- Joins a servo motor to the strain-wave gear of a robot shoulder, and keeps the gear's grease out of the motor.
- Datum: the gear's clamped face on the joint axis, plus towards the gear.
- Gear: 142 mm outside, with a 116 mm centring recess 3 mm deep. Its flexing diaphragm is the recess's floor, down to 81 mm diameter; inside that the gear is open.
- Twelve M5 grade 12.9 screws on a 132 mm circle, the first at 15°, clamp gear and flange to the housing.
- Housing: a 142 mm bore with its seat at -8 mm, open inside 86 mm.
- Motor: face at -8, pilot 50 × 3 mm, four M5 screws on a 70 mm circle at 45°, reaching 7 mm past its face.
- A rotating hub, 25 mm across, runs from -3 to +7, then widens to 32 mm.
- Peak torque from gear to housing: 481 N m.
- 300 a year.

Two centrings matter here, motor to gear and seal to hub, so the piece is turned. C45 bar is chucked once for rim and motor pilot and once for boss and seal seat; the mill adds the holes and the O-ring groove.

A 115.98 mm spigot centres in the gear. It is 2 mm high and stays 1 mm short of the flexing diaphragm. The rim is 141.7 mm, free in the housing, so it cannot fight the spigot.

The motor's threads set the middle. Their drill points end 11.4 mm deep, and the spigot leaves only 10 mm. A 79 mm boss raises that to 13 mm and keeps the threads blind to grease. The boss also holds a 25 × 32 × 4 seal on the hub and ends 2 mm before the hub widens. An O-ring, 118 mm inside, lies between spigot and screws.

Torque passes by friction: 12 × 8 kN × 0.15 × 0.066 m = 950 N m.

The part in OpenSCAD (millimetres):

```openscad
// Motor flange. The gear's clamped face, the brief's datum, lies at z = 83 here; plus z is towards the gear.

$fn = 96;
eps = 0.01;

LEAD_IN = 0.5;
PILOT_PLAY = 0.02;
RIM_PLAY = 0.3;  // a gear's input is centred by its spigot, so its rim lies free in the casting

// M5 screws
screw = 5;
PITCH = 0.8;
CLEARANCE = 5.5;

// Shoulder gear
od = 142;
ring_pcd = 132;
race = 116;
bolts = 12;
z = 83;
plate = 8;
o_ring = 118;
O_GROOVE = [2, 1.15];
SPIGOT = 2;

// Shoulder motor
motor_pilot = 50;
motor_pcd = 70;

INPUT_SEAL = 4;
FLANGE_SEAL = 32;
FLANGE_BOSS = [79, 5];  // the boss keeps the motor's threads blind
FLANGE_BORE = 28;
TAP_DEPTH = 8.5;

bottom = z - plate;
top = z + FLANGE_BOSS[1];

module circle_of(pcd, count, start = 0) {
    for (k = [0 : count - 1])
        rotate([0, 0, start + 360 * k / count])
            translate([pcd / 2, 0, 0])
                children();
}

// A blind thread at its major diameter, with the drill's point.
module tap(d, pitch, depth) {
    drill_r = (d - pitch) / 2;
    drill_depth = depth + 2 * pitch;
    rotate_extrude()
        polygon([
            [0, -eps], [d / 2, -eps], [d / 2, depth],
            [drill_r, depth], [drill_r, drill_depth],
            [0, drill_depth + 0.6 * drill_r]
        ]);
}

// It lies under the flexspline's clamped flange, inside the ring screws.
module o_ring_groove() {
    rotate_extrude($fn = 288)
        translate([o_ring / 2, z - O_GROOVE[1]])
            square([O_GROOVE[0], O_GROOVE[1] + eps]);
}

module flange_profile() {
    c = LEAD_IN;
    r = motor_pilot / 2;
    rim = (od - RIM_PLAY) / 2;
    spigot = (race - PILOT_PLAY) / 2;
    boss = FLANGE_BOSS[0] / 2;
    seal = FLANGE_SEAL / 2;
    polygon([
        [r + c, bottom],
        // The flange under a gear, from its rim in to its spigot.
        [rim - c, bottom], [rim, bottom + c], [rim, z - c], [rim - c, z],
        [spigot, z], [spigot, z + SPIGOT - c], [spigot - c, z + SPIGOT],
        [boss, z + SPIGOT], [boss, top - c], [boss - c, top],
        [seal + c, top], [seal, top - c], [seal, top - INPUT_SEAL],
        [FLANGE_BORE / 2, top - INPUT_SEAL], [FLANGE_BORE / 2, bottom + 3.5],
        [r, bottom + 3.5], [r, bottom + c]
    ]);
}

difference() {
    rotate_extrude($fn = 288)
        flange_profile();

    o_ring_groove();

    translate([0, 0, bottom]) {
        circle_of(motor_pcd, 4, 45)
            tap(screw, PITCH, TAP_DEPTH);

        circle_of(ring_pcd, bolts, 180 / bolts)
            translate([0, 0, -eps])
                cylinder(d = CLEARANCE, h = plate + 2 * eps);
    }
}
```
